Each end of an aluminium ceiling rail needs a closure that hides the sawn flanges and the open side channels from people working nearby. Taking the middle of the rail's underside as datum, the end face is 64 mm wide across its flanges, which reach up to 80 mm with the open channels between them. A rib 22 mm wide, by which the rail hangs, runs on up to 100 mm. Two screw ports for ST4.8 tapping screws lie on the centreline at heights 20 and 78 mm. A carriage wider than the rail stops 20 mm short of the rail's end, so nothing may reach that far back along the sides. There is no working load, the room is dry, and 100 are needed a year.

A closure without load can be thin sheet, but a flat plate would show its own sharp edge. I fold 2 mm DC01 into a shallow channel and powder-coat it. The folds turn only the two long edges toward the rail; the top and bottom edges stay open to a hand, so all cut edges are broken by 0.3 mm before the powder. The back is 88 mm wide, and the two sides lap over the rail with 10 mm of air each, so the sawn flanges never show from the side.

The sides are 18 mm deep over the back. With the plate against the rail's end they reach 16 mm along it and stay 4 mm short of the stopped carriage. The plate is 150 mm high, from 58 mm below the rail's underside to 92 mm above it. That covers the flanges and channels, but the top 8 mm of the rib's sawn end stays in sight. Two 5.5 mm holes on the centreline, at 20 and 78 mm, take the screws straight into the ports, so no bracket is needed.

The model, in CadQuery:

```python
"""End plate. Its outer face lies on z = 0; y is the height."""

import cadquery as cq

CLEAR = {2: 2.4, 3: 3.4, 4: 4.5, 5: 5.5, 6: 6.6}  # clearance holes, ISO 273 medium
PORT_Z = (20, 78)
END_W, END_H, END_LOW, END_DEEP, END_T = 88, 150, -58, 18, 2


def channel(width, height, depth, thick):
    """A folded channel along y: its back on z = 0, legs up, inside radius one thickness."""
    outer = (
        cq.Workplane("XY")
        .box(width, height, depth, centered=(True, False, False))
        .edges("|Y and <Z")
        .fillet(2 * thick)
    )
    inner = (
        cq.Workplane("XY", origin=(0, 0, thick))
        .box(width - 2 * thick, height, depth, centered=(True, False, False))
        .edges("|Y and <Z")
        .fillet(thick)
    )
    return outer.cut(inner)


holes = (
    cq.Workplane("XY")
    .pushPoints([(0, z) for z in PORT_Z])
    .circle(CLEAR[5] / 2)
    .extrude(END_DEEP)
)

plate = channel(END_W, END_H, END_DEEP, END_T).translate((0, END_LOW, 0)).cut(holes)

result = plate
```
